In a robot's camera pod, some fire heat leaks through the insulation. This part gathers it and hands it to the water-cooled camera body before hoses and leads get hot. The lamp pod uses the same part; 80 a year in all.

Measured along the pod's axis from the floor of the insulation's pocket:
- The pocket is 70.4 wide and 180 deep.
- The cooled body is 62 across and stands from 101 to 191. Soft heat-conducting putty fills the space round it and needs about 2.
- Hoses and leads enter from one side at 80, through an 18 mm bore.
- A wiper motor, 16 across, lies parallel to the axis, 41 off it and, seen from the front, a quarter turn anticlockwise from that entry. It stands from 119 to 167; its lead leaves rearward.
- About 30 W arrive behind the cooled body.

The heat must travel along the part to reach the cooled body, so conductivity picks the material. Aluminium 6061 tube, 70 x 2, has 427 mm² of section. 30 W gathered evenly over 101 mm then raise the far end by about 23 K, with the openings allowed for. Stainless steel would need over 200 K.

Standard tube also gives the right fit: 0.4 of play in the pocket, and a 66 bore that leaves 2 for putty round the body. It is sawn to 180, the pocket's depth, so it overlaps the cooled body by 79.

Two openings are milled. A 20 hole at 80 lets hoses and leads in. A slot 18 wide, open at the front, clears the motor, which would otherwise cut into the wall. The slot runs back past the motor to make way for its lead. Tumbling takes off the burrs that could chafe a hose.

CAD program (OpenSCAD, mm):

```openscad
// Pod shield.
// It gathers the heat that passes the insulation, and leads it to the cooled body.
// z = 0 is the axis of the side entry, 80 from the pocket's floor; the front is toward +z.

$fn = 96;
eps = 0.01;

TILT_BORE = 18;
POD_HALF = 133;
FACE_SPIGOT = 10;
POD_FLOOR = -80;
BREAK_T = 12;
POCKET_D = 66;
SHIELD_D = 70;
CORE_Z = -FACE_SPIGOT - BREAK_T;

WIPER_MOTOR_D = 16;
SHIELD_FRONT = POD_HALF + CORE_Z - 11;
LEAD_WAY = TILT_BORE + 2;
WIPER_WAY = WIPER_MOTOR_D + 2;

module tube(outside, bore, length, z = 0) {
    translate([0, 0, z])
        difference() {
            cylinder(d = outside, h = length, $fn = 192);
            translate([0, 0, -eps])
                cylinder(d = bore, h = length + 2 * eps, $fn = 192);
        }
}

module pod_shield() {
    difference() {
        tube(SHIELD_D, POCKET_D, SHIELD_FRONT - POD_FLOOR, POD_FLOOR);

        // side entry, through the +x wall
        rotate([0, 90, 0])
            cylinder(d = LEAD_WAY, h = SHIELD_D / 2 + 1);

        // wiper way, a slot in the +y wall that is open at the front
        translate([0, SHIELD_D / 2, 0])
            rotate([90, 0, 0])
                linear_extrude(height = 20, center = true)
                    hull() {
                        circle(d = WIPER_WAY);
                        translate([0, POD_HALF])
                            circle(d = WIPER_WAY);
                    }
    }
}

pod_shield();
```
